This post carries a robot's cable conduit from the back of the base to a point on the shoulder axis. Measured from that axis and from the base's top face, it stands on four M5 threads 41 mm to each side, 98 and 138 mm back, with 5 mm dowels at 118 mm, over a cable opening 44 mm wide from 107 to 139 mm back; at 245 mm height it takes a 74 by 148 mm plate, reaching from 36.5 mm ahead of the axis to 111.5 mm behind it, with six M3 screws 32 mm to each side, at 27 mm ahead and 38 and 102 mm behind. A 16 mm harness runs up inside, harness and conduit weigh about 1 kg, a 104 mm wide arm swings 132° each way from straight ahead between 18 and 83 mm height with its tail sweeping a 76 mm radius, and 1,000 are needed a year. The arm's stop lies on the base's top face, 17 mm high, and reaches 85 mm behind the axis. Above this arm swings the outer arm, whose cowl the controller keeps 10 mm clear of the post.

The load is small: 10 N about 118 mm ahead of the foot's middle is 1.2 N m. The shape is set by the arm's room and by the harness inside, so I want a hollow, leaning post in one piece. At 1,000 a year a gravity die with a sand core suits that, in A356.

The front stays about 105 mm behind the axis until it is well above the arm, and only then leans forward to the swivel. The body is 60 mm wide with 5.5 mm walls, which leaves 49 mm inside for the harness to bend in. The die parts on the middle plane, so both flanges taper from there by 1.5°.

Foot and top are faced to set the height. The foot's upper side is also milled, beyond 35 mm from the middle, to 7.5 mm thickness, because the screw heads need a flat seat and the draft leaves a slope. The top flange is at least 6 mm thick, which gives the M3 threads twice their diameter.

The model, in build123d:

```python
"""Tower. Z is the height above the table, with the base's top face at 158; the shoulder axis is at X = Y = 0, and the robot faces -Y."""

import math
from functools import cache
from typing import NamedTuple
from build123d import *

PITCH = {3: 0.5, 4: 0.7, 5: 0.8, 6: 1, 8: 1.25, 10: 1.5, 12: 1, 28: 1.5, 32: 1.5}
CLEAR = {3: 3.4, 4: 4.5, 5: 5.5, 8: 9, 10: 10.5}
CAST_DRAFT = 1.5
DOWN, UP = (0, 0, -1), (0, 0, 1)
FOOT = 140
BOX_TOP = 158
TOWER_ROWS = {
    0: [(104.5, 150), (104.5, 281.5), (26, 346), (-13, 350), (-31, 378), (-31, 415), (104, 415), (104, 392), (150, 322), (150, 150)],
    15: [(105, 150), (105, 281.8), (26.2, 346.5), (-12, 350.6), (-29.8, 378.2), (-29.8, 415), (103.5, 415), (103.5, 391.8), (149.5, 321.8), (149.5, 150)],
    27: [(120.5, 150), (120.5, 283), (35, 354), (-8, 355.5), (-26.5, 379), (-26.5, 415), (101.5, 415), (101.5, 391), (147.5, 321), (147.5, 150)],
    30: [(124.5, 150), (124.5, 283.2), (38, 356.6), (-4, 358.5), (-21, 381), (-21, 415), (97, 415), (97, 389.5), (143, 319.5), (143, 150)],
}
TOWER_WALL, TOWER_TOP, TOWER_FLANGE, TOWER_FLANGE_T = 5.5, 403, (74, -37, 112), 6
TOWER_FOOT, TOWER_FOOT_T, TOWER_LAND, TOWER_BOLTS = (100, 87, 153), 7.5, 35, (41, 98, 138)
TOWER_PLATE_SCREWS = (32, (-27, 38, 102))


class Holes(NamedTuple):
    """A pattern of like holes: their mouths, the way the drill goes, and a counterbore (d, depth) or countersink."""
    name: str
    spots: list
    way: tuple
    d: float
    depth: float
    kind: str = "drill"
    blind: bool = False
    head: tuple = ()
    sink: float = 0
    fine: float = 0

    @property
    def pitch(self):
        return self.fine or PITCH[self.d]


def tan(a):
    return math.tan(math.radians(a))


TOWER_SPOTS = [(i * TOWER_BOLTS[0], y) for i in (1, -1) for y in TOWER_BOLTS[1:]]
TOWER_DOWELS = [(i * TOWER_BOLTS[0], sum(TOWER_BOLTS[1:]) / 2) for i in (1, -1)]
TOWER_PLATE_SPOTS = [(i * TOWER_PLATE_SCREWS[0], y) for i in (1, -1) for y in TOWER_PLATE_SCREWS[1]]


def at(spots, z):
    return [(p[0], p[1], z) for p in spots]


def block(x0, x1, y0, y1, z0, z1, mode=Mode.ADD):
    with Locations(((x0 + x1) / 2, (y0 + y1) / 2, (z0 + z1) / 2)):
        Box(abs(x1 - x0), abs(y1 - y0), abs(z1 - z0), mode=mode)


def outline(points, radii=0, plane=Plane.XY):
    """A polygon with rounded corners, as a face."""
    radii = radii if isinstance(radii, (list, tuple)) else [radii] * len(points)
    edges, ends = [], []
    for k, r in enumerate(radii):
        a, p, b = Vector(*points[k - 1]), Vector(*points[k]), Vector(*points[(k + 1) % len(points)])
        u, v = (a - p).normalized(), (b - p).normalized()
        half = math.acos(max(min(u.dot(v), 1), -1)) / 2
        reach = r / math.tan(half)
        ends.append((p + u * reach, p + (u + v).normalized() * (r / math.sin(half) - r) if r else None, p + v * reach))
    for k, (a, mid, b) in enumerate(ends):
        edges += [Edge.make_three_point_arc(a, mid, b)] if mid is not None else []
        edges.append(Edge.make_line(b, ends[(k + 1) % len(ends)][0]))
    return plane * Face(Wire(edges))


def inset(points, d):
    """An anticlockwise polygon with its sides moved in by d."""
    moved = []
    for k, p in enumerate(points):
        u, v = (Vector(*p) - Vector(*points[k - 1])).normalized(), (Vector(*points[(k + 1) % len(points)]) - Vector(*p)).normalized()
        moved.append((p[0] - d * (u.Y + v.Y) / (1 + u.dot(v)), p[1] + d * (u.X + v.X) / (1 + u.dot(v))))
    return moved


def drill(*patterns):
    for h in patterns:
        r = h.d / 2
        mouth = [(h.head[0] / 2, 0), (h.head[0] / 2, h.head[1]), (r, h.head[1])] if h.head else [(h.sink / 2, 0), (r, h.sink / 2 - r)] if h.sink else [(r, 0)]
        core = (h.d - h.pitch) / 2 if h.kind == "tap" else r - 0.1
        beyond = 3 * h.pitch if h.kind == "tap" else 1.5
        end = [(core, h.depth), (core, h.depth + beyond), (0, h.depth + beyond)] if h.blind and h.kind != "drill" else [(0, h.depth)]
        tool = Solid.revolve(outline([(0, -0.5), (mouth[0][0], -0.5), *mouth, (r, h.depth), *end], 0, Plane.XZ), 360, Axis.Z)
        add([Plane(p, z_dir=h.way) * tool for p in h.spots], mode=Mode.SUBTRACT)


def crowned(half, z0, z1):
    """All between two heights, which close in from the parting plane X = 0 by the casting's draft."""
    fall = half * tan(CAST_DRAFT)
    return Solid.extrude(outline([(0, z0), (half, z0 + fall), (half, z1 - fall), (0, z1), (-half, z1 - fall), (-half, z0 + fall)], 0, Plane.XZ.offset(200)), (0, 400, 0))


def cast_plate(width, y0, y1, r, z0, z1):
    """A flange with draft on every side from the parting plane X = 0."""
    half, fall = width / 2, width / 2 * tan(CAST_DRAFT)
    plan = outline([(0, y0), (half, y0 + fall), (half, y1 - fall), (0, y1), (-half, y1 - fall), (-half, y0 + fall)], [0, r, r] * 2, Plane.XY.offset(z0 - 1))
    return Solid.extrude(plan, (0, 0, z1 - z0 + 2)) & crowned(half + 1, z0, z1)


TOWER_HOLES = {
    "foot": Holes("foot screws", at(TOWER_SPOTS, BOX_TOP), UP, CLEAR[5], TOWER_FOOT_T),
    "dowels": Holes("dowels", at(TOWER_DOWELS, BOX_TOP), UP, 5.05, TOWER_FOOT_T, "ream"),
    "plate": Holes("plate screws", at(TOWER_PLATE_SPOTS, TOWER_TOP), DOWN, 3, TOWER_FLANGE_T + 1, "tap"),
}


def tower_body(wall, prints=0):
    faces = []
    for x, row in TOWER_ROWS.items():
        points = inset(row[::-1], wall)[::-1]
        points = [(y, row[k][1] + math.copysign(prints, z - 300) if k in (0, 5, 6, 9) else z) for k, (y, z) in enumerate(points)]
        radii = [0, 10 + wall, 14 + wall, 12 - wall, 12 - wall, 0, 0, 10 + wall, 30 - wall, 0]
        across = x - wall * min(x / 30, 1)
        faces += [(side * across, outline(points, radii, Plane.YZ.offset(side * across))) for side in ((1, -1) if x else (1,))]
    return Solid.make_loft([f.outer_wire() for _, f in sorted(faces, key=lambda f: f[0])], ruled=True)


@cache
def tower_form():
    with BuildPart() as form:
        add(tower_body(0))
        block(-FOOT, FOOT, -FOOT, 2 * FOOT, BOX_TOP + 3, TOWER_TOP - 2, Mode.INTERSECT)
        add(cast_plate(*TOWER_FOOT, 6, BOX_TOP - 2.3, BOX_TOP + TOWER_FOOT_T + 2.4))
        add(cast_plate(*TOWER_FLANGE, 8, TOWER_TOP - TOWER_FLANGE_T - 1, TOWER_TOP + 2))
    return form.part


with BuildPart() as tower:
    add(tower_form())
    add(tower_body(TOWER_WALL), mode=Mode.SUBTRACT)
    block(-FOOT, FOOT, -FOOT, 2 * FOOT, BOX_TOP, TOWER_TOP, Mode.INTERSECT)
    for side in (1, -1):
        block(side * TOWER_LAND, side * FOOT, 0, 2 * FOOT, BOX_TOP + TOWER_FOOT_T, BOX_TOP + 2 * TOWER_FOOT_T, Mode.SUBTRACT)
    drill(*TOWER_HOLES.values())

result = tower.part
```
